A rigid waveguide link has to turn a right-angled corner with little reflection at 8.4 GHz, and this is the piece in the corner.

Two straight arms of drawn aluminium 6061 guide meet there. Each is 32 x 16 mm outside with 1.7 mm walls. Take the crossing of their middle lines as the datum; one arm leaves along +x, the other along +y. Their 32 mm sides stand square to that plane, so the bend is across the narrow side. The arms' ends can be cut to any angle and length that you ask for.

The corner must be closed along its seams and stiff enough for the link to keep its shape. It flies in vacuum, from -35 to +70 °C, with no load but its own weight at launch. We build 2 a year.

A single 45° mitre would send one strong echo back. Two smaller bends of 45° each make two echoes, which cancel if they lie a quarter wave apart.

At 8.4 GHz the free wave is 35.7 mm long. In a guide 28.6 mm wide inside it stretches to 35.7 / √(1 - (35.7/57.2)²) = 45.7 mm, and a quarter of that is 11.4 mm. The piece is therefore 11.5 mm long on its middle line.

Both ends are cut at 22.5°, leaning apart across the narrow side. The outer wall comes to 18.1 mm and the inner one to 4.9 mm, which still leaves metal between the two weld seams. The arms get the same 22.5° cut, so all the walls meet edge to edge.

It is sawn from the same drawn 6061 guide as the arms. Bores and walls then match, and the seams can be TIG welded.

The model, in CadQuery:

```python
"""Rear knee guide.

z runs along its middle line from the middle of one end cut, and y points to the outer wall. The crossing of the arms' middle lines, the brief's datum, lies at (0, 5.75, 5.75).
Of the sizes below, only KNEE_L and the three of the TUBE shape this piece. The others, and the yoke, shims and legs that they name, serve the table's other guides.
"""

import math
import cadquery as cq

STAND_T = 14
YOKE_FACE = 81  # from an axis to its yoke's mounting face
AXIS_OFFSET = 100
AXIS1_Z = STAND_T + YOKE_FACE
AXIS2_Z = AXIS1_Z + AXIS_OFFSET
SHIM_T = 0.5  # the middle size; each shim is made or picked to suit
PORT_NEAR, PORT_FAR, LINK_OUT = -152, 86, 41
TUBE_W, TUBE_H, TUBE_WALL = 32, 16, 1.7
SHORT_ARM = 42.5
LONG_ARM = 69
TWIST_STEP = 11
TWIST_ANGLES = (27, 63)
TWIST_T = len(TWIST_ANGLES) * TWIST_STEP
NEAR_PLANE, FAR_PLANE = PORT_NEAR - LINK_OUT, PORT_FAR + LINK_OUT
DIP, RISE, DROP = 2, 16, 52  # slopes of the front link's two legs and of the rear link's first
LINK_START = SHORT_ARM + SHIM_T
ELBOW = 26
KNEE_L = 11.5  # two mitres a quarter wave apart cancel each other's echo
FRONT_TURN = 90 - RISE
FRONT_KNEE, REAR_KNEE = (KNEE_L / 2 / math.cos(math.radians(turn / 2)) for turn in (FRONT_TURN, 90))
ELBOW_Z = AXIS1_Z + (NEAR_PLANE + ELBOW) * math.tan(math.radians(DIP))
RISER_TOP = AXIS2_Z + NEAR_PLANE * math.tan(math.radians(RISE))
RISE_L = -NEAR_PLANE / math.cos(math.radians(RISE))
DROP_L = AXIS_OFFSET / math.sin(math.radians(DROP))
DROP_Y = AXIS_OFFSET / math.tan(math.radians(DROP))
GUIDES = {"level": ((-NEAR_PLANE - ELBOW) / math.cos(math.radians(DIP)) - LINK_START, (0, 0), (-(45 + DIP) / 2, 0)),
          "corner": (ELBOW * math.sqrt(2), ((45 + DIP) / 2, 0), (-22.5, 0)),
          "riser": (RISER_TOP - FRONT_KNEE - ELBOW_Z - ELBOW, (22.5, 0), (0, -FRONT_TURN / 4)),
          "front knee": (KNEE_L, (0, FRONT_TURN / 4), (0, -FRONT_TURN / 4)),
          "rising": (RISE_L - FRONT_KNEE - LONG_ARM - TWIST_T - SHIM_T, (0, FRONT_TURN / 4), (0, 0)),
          "drop": (DROP_L - LINK_START, (0, 0), (-DROP / 2, 0)),
          "return": (FAR_PLANE - REAR_KNEE - DROP_Y, (DROP / 2, 0), (0, 22.5)),
          "rear knee": (KNEE_L, (0, -22.5), (0, 22.5)),
          "cross": (FAR_PLANE - REAR_KNEE - LINK_START, (0, -22.5), (0, 0))}
name = "rear knee"

length, start, end = GUIDES[name]
tube = (
    cq.Workplane("XY")
    .workplane(offset=-TUBE_W)
    .rect(TUBE_W, TUBE_H)
    .extrude(length + 2 * TUBE_W)
    .edges("|Z")
    .fillet(TUBE_WALL)
    .faces(">Z")
    .workplane()
    .rect(TUBE_W - 2 * TUBE_WALL, TUBE_H - 2 * TUBE_WALL)
    .cutThruAll()
)
for z, (mitre, bevel), waste in ((0, start, -2 * TUBE_W), (length, end, 2 * TUBE_W)):
    plane = cq.Plane(origin=(0, 0, z), normal=(-math.tan(math.radians(mitre)), -math.tan(math.radians(bevel)), 1))
    tube = tube.cut(cq.Workplane(plane).rect(4 * TUBE_W, 4 * TUBE_W).extrude(waste))

result = tube
```
